An end frame of a ceiling-hung pod rack hangs from two M10 rods by this piece. From its middle, the rods pass at y ±174, each with nuts and 30 mm washers above and below, and the fitter must be able to shift the rack 10 mm either way along y. Four M6 screws, with heads 10 mm across and 6 mm high, go down through it at x ±9.5, y ±135 into the frame below; their heads must not stand above its top. Nothing may reach beyond y ±230, where hoist vehicles pass. Each rod pulls with up to 400 N at rest; in an earthquake it pulls with up to 1600 N and bends the bar with 17 N·m. Make 800 a year, for a cleanroom.

I use 6061-T6 flat bar, 40 x 15 mm and 395 mm long, milled and anodised.

Each rod gets a slot along y, 12.7 mm wide, with 20 mm between the centres of its ends. That gives the ±10 mm of shift, and the 30 mm washers still bridge it.

The screw heads sit in 11 mm counterbores, 6.5 mm deep. These make the weakest section. With a rod at the outer end of its slot, 1600 N x 49 mm plus 17 N·m is 95 N·m, which on about 750 mm³ gives 127 MPa. The alloy yields at about 240, so 15 mm is thick enough.

The bar ends 7 mm beyond the slots, well inside the limit of 230 mm.

The model, in FreeCAD:

```python
"""Hanger bar."""

import FreeCAD as App
import Part
from FreeCAD import Vector

FRAME_T = 40
CLEAR = {4: 4.5, 5: 5.5, 6: 6.6}
CBORE_D = 11
CBORE_H = 6.5
SHELF_W = 310
POST_Y, POST_PORT = (SHELF_W - FRAME_T) / 2, 9.5
HANGER_L = 395
HANGER_T = 15
ROD_Y = 174
SHIFT_Y = 10
HANGER_SLOT = 12.7
ROD_PLACES = [(0, -ROD_Y), (0, ROD_Y)]
POST_SCREWS = [(x, y) for y in (-POST_Y, POST_Y) for x in (-POST_PORT, POST_PORT)]


def slot(x, y):
    """Slot along y, centred on (x, y), through the bar."""
    r = HANGER_SLOT / 2
    y0, y1 = y - SHIFT_Y, y + SHIFT_Y
    edges = [
        Part.LineSegment(Vector(x + r, y0, 0), Vector(x + r, y1, 0)).toShape(),
        Part.Arc(Vector(x + r, y1, 0), Vector(x, y1 + r, 0), Vector(x - r, y1, 0)).toShape(),
        Part.LineSegment(Vector(x - r, y1, 0), Vector(x - r, y0, 0)).toShape(),
        Part.Arc(Vector(x - r, y0, 0), Vector(x, y0 - r, 0), Vector(x + r, y0, 0)).toShape(),
    ]
    return Part.Face(Part.Wire(edges)).extrude(Vector(0, 0, HANGER_T))


bar = Part.makeBox(FRAME_T, HANGER_L, HANGER_T, Vector(-FRAME_T / 2, -HANGER_L / 2, 0))
for x, y in POST_SCREWS:
    bar = bar.cut(Part.makeCylinder(CLEAR[6] / 2, HANGER_T, Vector(x, y, 0)))
    bar = bar.cut(Part.makeCylinder(CBORE_D / 2, CBORE_H, Vector(x, y, HANGER_T - CBORE_H)))
for x, y in ROD_PLACES:
    bar = bar.cut(slot(x, y))

result = bar.removeSplitter()
Part.show(result)
```
